When a drill press vise grips work at its top edge, the moving jaw tips and its front tries to lift; this part hooks under the slideways and stops it. It is fixed to the underside of the jaw's tongue, which is 23.9 mm wide, starts at the jaw's front face and reaches 0.1 mm below the ways, by two M5 threads 13 mm apart and 7 mm behind that face; an M4 grub screw in the tongue, 15 mm behind the face, must not be able to fall out. The track under the ways is 37 mm wide with corners of 5.5 mm radius, and at the ends of the travel leaves 3 mm in front of the jaw's face and 24 mm behind it. The ways press down with up to 1.7 kN near the front, chips get in, and 5,000 are made a year.

A flat plate is enough, because the tongue already sets the 0.1 mm of play. It is 34 mm wide and laps 5 mm under each way. It runs from 2 mm in front of the jaw's face to 23 mm behind, 1 mm short of the track at both ends. That length also covers the grub screw.

The corners have a radius of 3 mm. Square ones would strike the track's rounded corners at the ends of the travel.

The load at the front edge bends the plate across its screw holes: 1,700 N × 9 mm = 15 N m. There (34 − 2 × 5.5) mm of width and 4 mm of thickness give 61 mm³, so the stress is 250 N/mm². Soft sheet could stay bent at that; C45 carries it unhardened.

With one thickness and two plain holes, it is pierced and blanked in one press stroke. Tumbling takes off the burr that would scrape the ways, and zinc keeps rust away.

The model, in FreeCAD:

```python
"""Keeper plate."""

import FreeCAD as App
import Part
from FreeCAD import Vector

Z = Vector(0, 0, 1)
CLEAR = {3: 3.4, 4: 4.5, 5: 5.5, 6: 6.6, 8: 9, 10: 10.5, 12: 12.5}  # clearance holes
KEEPER_X = (-2, 23)
KEEPER_HALF = 17
KEEPER_T = 4
KEEPER_SCREWS = [(7, -6.5), (7, 6.5)]


def bores(places, way, d, depth):
    return [Part.makeCylinder(d / 2, depth, Vector(*at), way) for at in places]


keeper = Part.makeBox(
    KEEPER_X[1] - KEEPER_X[0],
    2 * KEEPER_HALF,
    KEEPER_T,
    Vector(KEEPER_X[0], -KEEPER_HALF, -KEEPER_T),
)
corners = [e for e in keeper.Edges if e.BoundBox.ZLength > KEEPER_T / 2]
keeper = keeper.makeFillet(3, corners)
keeper = keeper.cut(bores([(x, y, 0) for x, y in KEEPER_SCREWS], -Z, CLEAR[5], KEEPER_T))

result = keeper
Part.show(result)
```
